Three motors in each robot arm drive a toothed belt, and their pulleys must not creep off the shaft. Design the piece that retains the pulley; at 600 arms that makes 1,800 a year.

The shaft is 14 mm in diameter with an M5 thread in its end, and it stops 0.5 mm inside the pulley's end face. The pulley's keyway reaches 9.2 mm from the axis. At the bottom of its tooth grooves the pulley measures 32.7 mm across.

On assembly the motor is lowered, this end first, into a belt that already lies in place, so the belt's teeth must pass over your piece. From the pulley's end face there are 7.5 mm to the next part, screw head included. Take 50 N endwise as the design load. The space is dry and closed.

An M5 button head is 9.5 mm across and would drop into the 14 mm bore, so a disc has to bridge it. Because the shaft ends 0.5 mm short, the disc bears on the pulley and not on the shaft.

The diameter lies between two limits. It must cover the keyway, which takes a little more than 18.4 mm, and stay inside the 32.7 mm groove bottoms so that the belt slips over. I choose 24 mm.

At 1.5 mm thickness, 50 N gives only about 6 MPa across the hole. The screw itself pulls harder than that, so tighten it to only 0.5 N m, with thread locker: 0.5 / (0.2 × 0.005) = 500 N, or about 60 MPa, where DC01 yields at 140 MPa or more. The 5 N m usual for an M5 would give ten times as much and dish the disc into the bore. Disc and screw head together take 4.25 mm of the 7.5 mm available.

A plain round blank with a 5.5 mm hole needs no turning and no press tool. It is laser cut from DC01 sheet and zinc plated.

CAD program (CadQuery, mm):

```python
"""Large pulley disc."""

import cadquery as cq

CLEARANCE = {3: 3.4, 4: 4.5, 5: 5.5, 6: 6.6, 10: 11}
FRAME_60 = {"side": 60, "end_screw": 5}
DISC_THICK = 1.5
DISC_D = {60: 24, 40: 28}
frame = FRAME_60

result = (
    cq.Workplane("XY")
    .circle(DISC_D[frame["side"]] / 2)
    .circle(CLEARANCE[frame["end_screw"]] / 2)
    .extrude(DISC_THICK)
)
```
